In a coolant separator, a slowly turning drum with magnets inside picks steel swarf out of the liquid. This piece is the drum's outer skin, on which the swarf collects.

- Inside it lies a glued-in stack of ferrite rings, 117.8 mm in diameter and 286 mm long. The magnets must pull through the skin.
- A stainless disc, 118 mm in diameter and 8 mm thick, is welded into each end. The discs carry the drum and up to 8 N m of drive torque.
- The separator's side walls are 310 mm apart, and the drum must not touch them.
- A rubber roller presses along the drum with about 130 N to squeeze the swarf dry.
- A fixed scraper takes the swarf off. Its edge stands about 0.2 mm from a surface of 60 mm radius.
- The drum sits in water-based coolant all the time.
- One per machine, 40 machines a year.

What matters most is how little stands between magnets and swarf. The shell is therefore a tube with a wall of only 1 mm, 120 mm outside and 118 mm inside. With the 0.1 mm glue gap, swarf lies 1.1 mm from the magnets.

The material must let the field through. Stainless 304 is almost non-magnetic, while a shell of plain steel would lead much of the field round inside its own wall. It also stands the coolant without paint, which swarf caught under the scraper would wear off.

The thin wall is strong enough. The drive torque shears it by only 8,000 / (2 x π x 59.5² x 1) = 0.4 MPa, and the magnet stack backs it against the roller.

Sawn to 302 mm, the tube takes the stack with a disc flush in each end, and clears the side walls by 4 mm. No other machining is planned. The scraper's 0.2 mm leaves little room for a tube that is out of round, so run-out has to be checked after the discs are welded in.

The model, in build123d:

```python
"""Drum shell."""

import math
from build123d import *

SEPARATOR_X = (255, 565)
SEPARATOR_W = SEPARATOR_X[1] - SEPARATOR_X[0]
DRUM_D = 120
DRUM_L = SEPARATOR_W - 8
ADD = Mode.ADD
HOME = Location()


def rect(u0, u1, v0, v1, r=0):
    return [(u0, v0, r), (u1, v0, r), (u1, v1, r), (u0, v1, r)]


def outline(corners):
    """A face through corners (u, v), or (u, v, radius) where they are rounded."""
    points, turns = [Vector(*corner[:2]) for corner in corners], []
    for k, (corner, point) in enumerate(zip(corners, points)):
        radius = corner[2] if len(corner) > 2 else 0
        if radius:
            back, ahead = ((points[(k + step) % len(points)] - point).normalized() for step in (-1, 1))
            half = math.radians(back.get_angle(ahead)) / 2
            leg, rise = radius / math.tan(half), radius / math.sin(half) - radius
            turns.append([point + back * leg, point + (back + ahead).normalized() * rise, point + ahead * leg])
        else:
            turns.append([point])
    return joined_up(turns)


def joined_up(turns):
    """A face whose corners and three-point arcs are joined by straight lines."""
    edges = []
    for turn, following in zip(turns, turns[1:] + turns[:1]):
        if len(turn) == 3:
            edges.append(Edge.make_three_point_arc(*turn))
        if (following[0] - turn[-1]).length > 1e-6:
            edges.append(Edge.make_line(turn[-1], following[0]))
    return Face(Wire(edges))


def turned(profile, mode=ADD, at=HOME, arc=360):
    """Revolves a profile of (radius, z) about z."""
    revolve(at * (Plane.XZ * outline(profile)), Axis.Z.located(at), arc, mode=mode)


inside = DRUM_D - 2
outside = DRUM_D
length = DRUM_L

with BuildPart() as part:
    turned(rect(inside / 2, outside / 2, 0, length))

result = part.part
```
